The front half of a round robot vacuum cleaner must feel furniture and take the knock. This piece is its moving outer wall. Datum: robot centre on the floor, nose toward -y, z up; mm.
- Moves 4 back; each end may also sway 3.1 inward.
- Takes 110 N at the nose, z 36.5. Chassis stops: x ±45.4, front faces y -145.1, z 20 to 37.
- At the top: a fixed deck at z 71 to reach over, with a raised ring of radius 143.3. Behind: the fixed shell, from a line through (143, 0.5) and (159, 10). Inside: a fixed wall of radius 150; the return spring at x ±34 and the bump levers at x ±53 bear on this piece's inner face between z 28.5 and 35.5.
- Below: a strip joins at z 27, with 1.7 screws at radius 159.5, at ±16.8, ±39.6 and ±81 degrees from the nose.
- Carries an infrared window (z 38 to 62, forward of y -50.4), a rub strip (z 28.5 to 35, back at radius 162.8), and seven sensor boards, 19 wide and 1 thick, at radius 156, at 0, ±22, ±44 and ±66 degrees.
- Visible, painted to match; 100,000 a year.

The window takes out half of the wall's height, so the real task is to join what is left above and below it. I mould the bumper in PC-ABS, which is tough and takes paint, with a 2.1 mm wall.

Fourteen upright ribs stand behind the window opening, two for each sensor board. A step in each rib locates the board, and the front edges carry the window. Six pillars at the screw angles rise from the lower edge to z 35, and hold the screws in 1.3 mm pilot holes.

A visible 2.1 mm wall bears roots of about 1.2 mm; ribs of 3.4 mm and pillars of 4.7 mm at the top flange would leave sink marks that show through the paint. So the ribs are 0.9 mm thick at the foot and, with 0.25 degrees of draft, 1.2 mm at the flange. The step for the board takes 0.5 mm of that, and leaves a lip of 0.5 to 0.6 mm beside the board.

The pillars stop at z 35, which takes a lifter in the mould above each. Below that the screw needs the full pillar; its root there lies behind the rub strip, but for the lowest 1.5 mm, where a mark may remain. No pillar needs a rib of its own above z 35: at ±16.8 degrees a stop rib goes on to the flange, at ±39.6 a sensor's rib stands so close that two roots would mark as one, and at ±81 the window has ended and the wall is whole. The ribs have about a third of the section that 2.7 mm ones would have. Their feet are weaker still: the pillars end below the window, and each rib joins the wall there over only 1.5 mm of height, 0.9 mm wide. Ribs and feet must still be proved under the 110 N.

Two more ribs end at y -149.1 and meet the chassis stops after 4 mm. Half of 110 N on 0.8 x 10 mm is 6.9 MPa, which PC-ABS bears easily. They run from the lower edge to the top flange, are 1.2 mm thick there too, and help to join the wall above the window to the wall below. They point straight back, so that the lifters of the pillars they pass through can slide back astride them.

The top flange runs 0.2 mm above the deck. Its inner edge has a radius of 146.4 mm about a point 1.5 mm ahead of the centre. That leaves 4.6 mm to the ring at the nose for the stroke, and about 3.1 mm at the sides for the sway.

CAD program (CadQuery, mm):

```python
"""Bumper."""

import math
import cadquery as cq

DRAFT = 0.6
TINY = (1.7, 1.3, 2)
HEIGHT = 75
DECK_Z = 71
SHOULDER_R = 11
RING_R = 143.3
BUMPER_R = 163.7
BUMPER_SEAM = 27
BUMPER_WALL = 2.1
BUMPER_END = ((144, -5.5), (164, -1))
BUMPER_SWAY, BUMPER_OFFSET = 3.1, 1.5  # each end gives inward so far; its inner edges are centred so far ahead
WINDOW_Z, WINDOW_END = (38, 62), -50.4
RUB_Z = (28.5, 35)
RUB_END = -17
STRIP_SCREW_R = 159.5
STRIP_SCREW_ANGLES = (16.8, 39.6, 81)
BUFFER_AT = (45.4, -149.1)
EYE_ANGLES = (-66, -44, -22, 0, 22, 44, 66)
EYE_R = 156.4
SENSOR_BOARD = (19, 7.4, 1)


def flared(x0, x1, y0, y1, z0, z1, draft, r=0):
    """An upright bar that has its size at z0 and widens by the draft up to z1; its inner corners may be rounded."""
    grow = (z1 - z0) * math.tan(math.radians(draft))
    section = cq.Sketch().rect(x1 - x0 + 2 * grow, y1 - y0 + 2 * grow)
    if r:
        section = section.vertices(">Y").fillet(r + grow).reset()
    return (
        cq.Workplane("XY", origin=((x0 + x1) / 2, (y0 + y1) / 2, z1))
        .placeSketch(section)
        .extrude(z0 - z1, taper=draft)
    )


def turned(corners):
    """A section drawn in (r, z), whose corners may be rounded, turned about an upright axis."""
    points = [c[:2] for c in corners]
    section = cq.Sketch().polygon([*points, points[0]])
    for x, y, r in (c for c in corners if len(c) > 2):
        section = section.reset().vertices(cq.selectors.NearestToPointSelector((x, y, 0))).fillet(r)
    return cq.Workplane("YZ").placeSketch(section.reset()).revolve(360, (0, 0, 0), (0, 1, 0))


def both(shape):
    """The right side's shape and its mirror image."""
    return [shape, shape.mirror("YZ")]


def swung(angle, shape):
    """A shape drawn at the nose, swung round the rim toward +x."""
    return shape.rotate((0, 0, 0), (0, 0, 1), angle)


def on_rim(r, angle):
    return r * math.sin(math.radians(angle)), -r * math.cos(math.radians(angle))


def ahead_of(line):
    """All that lies ahead of a slanted line and its mirror image."""
    (x0, y0), (x1, y1) = line
    slope = (y1 - y0) / (x1 - x0)
    right = (
        cq.Workplane("XY", origin=(0, 0, BUMPER_SEAM))
        .polyline([(-5, -200), (200, -200), (200, y0 + (200 - x0) * slope), (-5, y0 - (x0 + 5) * slope)])
        .close()
        .extrude(80 - BUMPER_SEAM, taper=DRAFT)
    )
    return right.union(right.mirror("YZ"))


def bumper_r(z):
    """The outer radius of the bumper's wall."""
    if z > WINDOW_Z[0]:
        return BUMPER_R - 0.3 - (z - WINDOW_Z[0]) * 0.05
    return BUMPER_R - 0.3 * (z - BUMPER_SEAM) / (WINDOW_Z[0] - BUMPER_SEAM)


def band(section, end):
    """A turned section that ends at y = end on both sides."""
    front = cq.Workplane("XY").box(400, 200 + end, 80, centered=(True, False, False)).translate((0, -200, 0))
    return turned(section).intersect(front)


def window_band(outside):
    """The band of the bumper that the infrared window fills."""
    (low, high), seat = WINDOW_Z, BUMPER_WALL + 0.3
    return band(
        [
            (bumper_r(low) - seat, low + 0.1),
            (bumper_r(low) + outside, low - outside / 24),
            (bumper_r(high) + outside, high + outside / 24),
            (bumper_r(high) - seat, high - 0.1),
        ],
        WINDOW_END,
    )


def make_bumper():
    low, groove, w = WINDOW_Z[0], BUMPER_R - 0.9, SENSOR_BOARD[0] / 2
    flange = DECK_Z + 0.2
    bumper = turned([
        (BUMPER_R, BUMPER_SEAM),
        (bumper_r(low), low),
        (bumper_r(72.4), 72.4, SHOULDER_R),
        (RING_R, HEIGHT - 0.4),
        (RING_R, flange),
        (bumper_r(flange) - BUMPER_WALL, flange, SHOULDER_R - 3),
        (bumper_r(low) - BUMPER_WALL, low),
        (BUMPER_R - BUMPER_WALL, BUMPER_SEAM),
    ])
    bumper = bumper.intersect(ahead_of(BUMPER_END))
    opening_r, opening_h = RING_R + BUMPER_SWAY, 80 - (flange - 1)
    opening = cq.Solid.makeCone(
        opening_r,
        opening_r + opening_h * math.tan(math.radians(1)),
        opening_h,
        pnt=cq.Vector(0, -BUMPER_OFFSET, flange - 1),
    )
    bumper = bumper.cut(cq.Workplane(obj=opening))

    # Stepped ribs behind the window carry it and the obstacle sensors
    # Their roots, and those of the stop ribs, are 1.2 thick at the flange, so that they don't mark the painted face
    room = turned([
        (0, 20),
        (BUMPER_R - 1.5, 20),
        (bumper_r(low) - 1.2, low),
        (bumper_r(flange) - 1, flange + 0.7, SHOULDER_R - 1.5),
        (0, flange + 0.7),
    ])
    step = (
        flared(w - 0.3, w + 0.6, -162.5, -EYE_R, low - 1.5, flange + 1, 0.25)
        .union(flared(w + 0.2, w + 0.6, -162.5, -EYE_R + 1.4, low - 1.5, flange + 1, 0.25))
        .intersect(room)
    )
    ribs = [swung(angle, s) for angle in EYE_ANGLES for s in both(step)]
    # end behind the rub strip, under lifters
    pillar = flared(-1.9, 1.9, -163, -STRIP_SCREW_R + 1.9, BUMPER_SEAM, RUB_Z[1], 0.55, r=1.8).intersect(room)
    ribs += [s for a in STRIP_SCREW_ANGLES for s in both(swung(a, pillar))]
    # end the travel on the chassis
    x, y = BUFFER_AT
    ribs += both(flared(x - 0.4, x + 0.4, y - 8, y, BUMPER_SEAM, flange + 1, 0.25).intersect(room))
    for rib in ribs:
        bumper = bumper.union(rib)

    rub_band = band([(groove, RUB_Z[0]), (168, RUB_Z[0] - 1), (168, RUB_Z[1] + 1), (groove, RUB_Z[1])], RUB_END)
    screws = (
        cq.Workplane("XY", origin=(0, 0, 20))
        .pushPoints([on_rim(STRIP_SCREW_R, side * a) for a in STRIP_SCREW_ANGLES for side in (1, -1)])
        .circle(TINY[1] / 2)
        .extrude(RUB_Z[1] - 1.5 - 20)
    )
    return bumper.cut(window_band(3)).cut(rub_band).cut(screws)


result = make_bumper()
```
